A harrow's stakes are clamped to its boom, a 100 mm square tube with 10 mm corners. Design one clamp half. The other half is the same piece turned over, and together they close round the tube.

The upper half carries the stake's foot, 50 mm wide, welded over the tube's top rear corner. At the lower rear corner the halves close on a spacer, 20 mm in diameter and 11.1 mm long. A shackle hangs round it, with an 8 mm wire and a bow 21.3 mm wide inside.

The stake tries to turn the clamp with 0.58 kN·m, and the shackle pulls with 1.8 kN. The clamp must grip in spite of tolerance and wear, and slide when slackened. It works in mud. We need 3,200 halves a year.

Each half covers two faces of the tube, so the square itself stops turning and the bolts only have to hold the halves home. The piece is a strip of S235, 76 × 8 mm, bent 90° in the middle and 45° at each end. All inside radii are 10 mm, which fits the middle bend to the tube's corner.

The flanges face each other across the diagonal. At the rear they close on the spacer; at the front a 5 mm gap remains, so that bolt can always draw the halves tighter. The 13.5 mm holes for 1/2 in bolts lie 87 mm from the tube's axis, which keeps the shackle's bow 2.4 mm off the tube's corner.

The front flange is the weak place. The strip leaves the tube at the far end of the bend, 21.2 mm in from the bolt, so 12 kN gives 255 N·m there, a third past first yield at 190 but below the 286 of a full hinge. The front bolt is therefore drawn up to 30 N·m and no more; the 85 N·m of the rear bolt, which closes on the spacer, would fold the flange.

The model, in FreeCAD:

```python
"""Clamp half: the saddle (upper half) or, turned over, the cap. The boom's axis is y, +x points to the front flange
and +z to the middle bend, so the model is turned 45 degrees about y from its place on the harrow."""

from math import cos, sqrt, tan

import FreeCAD as App
import Part
from FreeCAD import Vector

HOLE = {3 / 8: 10.5, 1 / 2: 13.5, 3 / 4: 20.5, 7 / 8: 23.5}
BOOM = 100
CLAMP_W, CLAMP_T, CLAMP_R = 76, 8, 10
CLAMP_BOLT, REAR_TIP, FRONT_TIP = 87, 100.5, 106  # from the boom's axis
CHAIN_SPACER_L = 11.1
DRAW_GAP = 5
CLAMP_RIDGE = (BOOM + CLAMP_T) / sqrt(2)
UPPER, LOWER = (DRAW_GAP + CLAMP_T) / 2, (CHAIN_SPACER_L + CLAMP_T) / 2
CLAMP_LINE = [(-REAR_TIP, LOWER), (LOWER - CLAMP_RIDGE, LOWER), (0, CLAMP_RIDGE), (CLAMP_RIDGE - UPPER, UPPER), (FRONT_TIP, UPPER)]


def filleted_path(points, radius):
    """A wire through the points, with its corners rounded."""
    edges = []
    start = points[0]
    for before, corner, after in zip(points, points[1:], points[2:]):
        u = (corner - before).normalize()
        v = (after - corner).normalize()
        inward = (v - u).normalize()
        half_turn = u.getAngle(v) / 2
        setback = radius * tan(half_turn)
        arc_start = corner - u * setback
        arc_middle = corner + inward * (radius / cos(half_turn) - radius)
        arc_end = corner + v * setback
        edges.append(Part.LineSegment(start, arc_start).toShape())
        edges.append(Part.Arc(arc_start, arc_middle, arc_end).toShape())
        start = arc_end
    edges.append(Part.LineSegment(start, points[-1]).toShape())
    return Part.Wire(edges)


def bent_strip(line, width, thickness, radius):
    """A strip along a middle line in the xz plane; its width lies along y."""
    path = filleted_path([Vector(x, 0, z) for x, z in line], radius + thickness / 2)
    x, z = line[0]
    y, t = width / 2, thickness / 2
    profile = Part.makePolygon([
        Vector(x, -y, z - t),
        Vector(x, y, z - t),
        Vector(x, y, z + t),
        Vector(x, -y, z + t),
        Vector(x, -y, z - t),
    ])
    return path.makePipeShell([profile], True, False)


bolt_holes = [
    Part.makeCylinder(HOLE[1 / 2] / 2, CLAMP_RIDGE, Vector(x, 0, 0))
    for x in (-CLAMP_BOLT, CLAMP_BOLT)
]
half = bent_strip(CLAMP_LINE, CLAMP_W, CLAMP_T, CLAMP_R).cut(bolt_holes).removeSplitter()

result = half
Part.show(result)
```
